Job: stop a cylinder's driver from rolling about the bore. The driver's 3 mm web runs in a 5 mm slot, and your part lines the web, one on each side; 20,000 a year.

The web is 50 mm long. Above the bore's axis, the slot's straight walls reach from 14.1 to 16.8 mm. The web itself can't be drilled. At each of its ends sits a plastic insert, 2.9 mm thick, with a 2 mm through hole 21.2 mm from the web's middle and 15.6 mm up. Both sides share these holes. Beyond the web's ends the inserts grow thicker than the web.

A roll moment of 1 N m acts on the driver at up to 2 m/s. Grease reaches the slot.

One newton metre at 15.6 mm above the axis presses the strip on the wall with 1,000 / 15.6 = 64 N. Over a strip 49.4 mm long and 2.2 mm high that is 0.6 MPa. At 2 m/s acetal needs the grease for that, and wear must be tested.

The thickness sets the play. Two strips of 0.85 mm on the 3 mm web make 4.7 mm, which leaves 0.15 mm to each wall. The height keeps the strip 0.4 mm above the narrow part of the slot and 0.1 mm below the top of its walls. Its length stops 0.3 mm short of the thicker inserts, and its ends are rounded by 0.8 mm.

Two pegs on the back, 2.1 mm thick, press into the 2 mm holes. They are 1.4 mm long, so pegs from opposite sides don't meet, and chamfered at the tip.

The mould parts at the strip's back. Any flash lies against the web, and the running face stays clean.

The model, in build123d:

```python
"""Slide strip. Its back lies on the web at x = 0; y = 0 is the web's middle, and z = 0 lies 15.6 mm above the bore's axis. A peg is pressed into the insert at each end of the web."""

from build123d import *

WEB_L = 50
KEY_L = 6
PEG_Y = WEB_L / 2 - KEY_L + 2.2
PEG_D = 2
PEG_L = 1.4
PEG_PRESS = 0.1
SLIDE_L, SLIDE_T, SLIDE_H = WEB_L - 0.6, 0.85, 2.2

with BuildPart() as strip:
    with BuildSketch(Plane.YZ):
        RectangleRounded(SLIDE_L, SLIDE_H, 0.8)
    extrude(amount=SLIDE_T)
    with BuildSketch(Plane.YZ):
        with Locations((PEG_Y, 0), (-PEG_Y, 0)):
            Circle((PEG_D + PEG_PRESS) / 2)
    extrude(amount=-PEG_L)
    chamfer(strip.edges().group_by(Axis.X)[0], 0.2)

result = strip.part
```
